- Drives both fingers of an electric gripper, in opposite directions, and should hold them when power fails.
- Datum: the middle of the shaft, x along it.
- At x = ±30.5 two toothed sectors mesh with it: module 1, 36 teeth, 8 mm wide. Their pivots cross the shaft's direction at right angles, 23.8 mm from its axis.
- Two bushes, 14 mm bore, at x = -15.5 to -5.5 and -0.2 to 9.8.
- A spur gear, 13.93 mm bore and 5 mm wide, is pressed on at x = 10 to 15.
- Casing walls at x = ±34.6 limit the end float.
- Each sector carries up to 16 N m; the shaft gets up to 2.2 N m at low speed and turns at up to 480 rpm.
- Runs in grease; 100 a year.

Fingers that mirror each other need a right-hand worm at one end and a left-hand one at the other. Their thrusts, 16 / 0.018 = 889 N each, then cancel inside the shaft, and the casing walls only limit its 0.2 mm float.

The centre distance leaves a pitch diameter of 11.6 mm. A single start then has a lead angle of 4.9°, under the 5.7° friction angle at a coefficient of 0.1, so the worms lock. With thin grease that is close, and needs a test.

The worms are 13.6 mm across and the journal 13.96 mm, so shaft ends pass through bushes and gear, and the gear still grips. Necks of 8.9 mm give the threading tool room to run out. The thrust at the pitch radius and the 324 N that push worm and sector apart together bend them to about (889 x 5.8 + 324 x 11) / 69 = 126 MPa.

Turned in one piece from 16MnCr5, the shaft is case-hardened, since a worm touches a plain helical tooth only in a small spot. The journal is ground afterwards.

The part in CadQuery (millimetres):

```python
"""Worm shaft, drawn along z, which is the brief's x. A right-hand worm at +z and a left-hand one at -z; at z = ±30.5 a groove faces +x, toward the sector's pivot."""

import math
import cadquery as cq

SIDES = (-1, 1)
SLIP = 0.02  # off the journal's radius, so that it runs in the bushes
CRANK_PIVOT = (30.5, 55)
WORM_MODULE = 1
WORM_PITCH_D = 11.6
WORM_SPAN = (24.5, 34.5)
WORM_RELIEF = 19.5
JOURNAL_D = 14
WORM_LEAD = math.pi * WORM_MODULE


def worm_shaft_profile():
    tip, neck, journal = WORM_PITCH_D / 2 + WORM_MODULE, WORM_PITCH_D / 2 - 1.25 * WORM_MODULE - 0.1, JOURNAL_D / 2 - SLIP
    half = [(journal, WORM_RELIEF), (neck, WORM_RELIEF), (neck, WORM_SPAN[0]), (tip, WORM_SPAN[0]), (tip, WORM_SPAN[1]), (0, WORM_SPAN[1])]
    return [(r, -z) for r, z in reversed(half)] + half


def worm_gap(radius):
    """Half the width of the worm's groove."""
    return WORM_LEAD / 4 + (radius - WORM_PITCH_D / 2) * math.tan(math.radians(20))


lead, pitch = WORM_LEAD, WORM_PITCH_D / 2
flank = [(r, worm_gap(r)) for r in (pitch - 1.25 * WORM_MODULE, pitch + 1.2 * WORM_MODULE)]
gap = flank + [(r, -w) for r, w in reversed(flank)]

piece = cq.Workplane("XZ").polyline(worm_shaft_profile()).close().revolve(360, (0, 0, 0), (0, 1, 0))
for side in SIDES:
    helix = cq.Wire.makeHelix(lead, lead, pitch, lefthand=side < 0)
    groove = cq.Workplane("XZ").polyline(gap).close().sweep(helix, isFrenet=True)
    for turn in range(-3, 2) if side > 0 else range(-2, 3):
        piece = piece.cut(groove.translate((0, 0, side * CRANK_PIVOT[0] + turn * lead)))

result = piece
```
